- Holds a robot's drive battery down on the steel floor plate, also while two people carry the robot tilted by up to 45°.
- Datum: centre of the battery's footprint, on the plate's top.
- Battery: 181 (x) x 77 (y) x 167 mm high, 3.9 kg. Separate stops keep it from sliding along y.
- Its socket stands on top at x 60, y 29, 26 x 13 mm and 8 high, and must stay free.
- A foam pad 120 x 36 x 6 mm lies between the battery's top and this part, and should be squeezed by about a third.
- The plate offers four M5 threads at x ±107.8, y ±11.
- Free floor to x 140 on one side and to x -128 on the other, where a window in the plate begins.
- Sideways load when tilted: 3.9 x 9.81 x sin 45° = 27 N.
- Dry indoor use. 20 a year.

A bridge over the battery is enough, since stops already hold it along y. Flat aluminium bar, 38.1 x 2 mm, needs only four bends and four holes, with hardly any waste. At 38.1 mm wide it covers the pad and still passes the socket by 3.4 mm.

The legs stand 0.3 mm off the battery on each side. The underside of the top is 171 mm up, 4 mm above the battery, so the 6 mm foam is squeezed by 2 mm.

If one leg took the whole 27 N alone, as a cantilever, its moment would be 27 x 83.5 = 2,250 N mm. The weakest section lies across the two holes of a foot, 26.1 x 2 mm, with 130 MPa. The alloy yields at about 190 MPa, and in fact both legs share the load.

The holes are 6 mm for M5, which takes up the scatter of the bends.

CAD program (FreeCAD, mm):

```python
"""Battery strap."""

import math

import FreeCAD as App
import Part
from FreeCAD import Vector

PLAY = 0.3  # between the battery and each leg
BATTERY = (181, 77, 167)
STRAP_T, STRAP_W, STRAP_FOOT, STRAP_HALF, STRAP_HOLE = 2, 38.1, 24, BATTERY[0] / 2 + PLAY, 6
STRAP_HIGH = BATTERY[2] + 4
SIDES = (1, -1)


def rods(places, d, top, bottom):
    """A cylinder on the z axis of each place, between two heights."""
    return [Part.makeCylinder(d / 2, top - bottom, Vector(x, y, bottom)) for x, y in places]


def rounded(corners):
    """The face inside corners (u, v, radius), drawn in (x, z)."""
    points = [Vector(u, 0, v) for u, v, _ in corners]
    arcs, ends = [], []
    for k, (_, _, r) in enumerate(corners):
        p = points[k]
        if not r:
            arcs.append(None)
            ends.append((p, p))
            continue
        a = (points[k - 1] - p).normalize()
        b = (points[(k + 1) % len(points)] - p).normalize()
        angle = a.getAngle(b) / 2
        setback = r / math.tan(angle)
        start, end = p + a * setback, p + b * setback
        middle = p + (a + b).normalize() * (r / math.sin(angle) - r)
        arcs.append(Part.Arc(start, middle, end).toShape())
        ends.append((start, end))
    edges = []
    for k, arc in enumerate(arcs):
        if arc:
            edges.append(arc)
        edges.append(Part.LineSegment(ends[k][1], ends[(k + 1) % len(ends)][0]).toShape())
    return Part.Face(Part.Wire(edges))


def along_y(face, y0, y1):
    """The prism of a face drawn in (x, z)."""
    return face.translated(Vector(0, y0, 0)).extrude(Vector(0, y1 - y0, 0))


STRAP_SCREW = (STRAP_HALF + STRAP_T + STRAP_FOOT - 9, 11)


def bent_strip(corners, thickness):
    """The section of a sheet whose one face runs through these corners, the metal to its right; bends have an inner radius of one thickness."""
    ways = [Vector(b[0] - a[0], b[1] - a[1], 0).normalize() for a, b in zip(corners, corners[1:])]
    near, far = [], []
    for k, (u, v) in enumerate(corners):
        before, after = ways[max(k - 1, 0)], ways[min(k, len(ways) - 1)]
        turn = round(before.cross(after).z)
        shift = Vector(before.y, -before.x, 0) + Vector(after.y, -after.x, 0) * abs(turn)
        near.append((u, v, thickness * {0: 0, 1: 1, -1: 2}[turn]))
        far.append((u + shift.x * thickness, v + shift.y * thickness, thickness * {0: 0, 1: 2, -1: 1}[turn]))
    return rounded(near + far[::-1])


def make_battery_strap():
    half, high, end = STRAP_HALF, STRAP_HIGH, STRAP_HALF + STRAP_T + STRAP_FOOT
    section = bent_strip([(end, 0), (half, 0), (half, high), (-half, high), (-half, 0), (-end, 0)], STRAP_T)
    strap = along_y(section, -STRAP_W / 2, STRAP_W / 2)
    return strap.cut(rods([(s * STRAP_SCREW[0], t * STRAP_SCREW[1]) for s in SIDES for t in SIDES], STRAP_HOLE, 3, -1))


result = make_battery_strap()
Part.show(result)
```
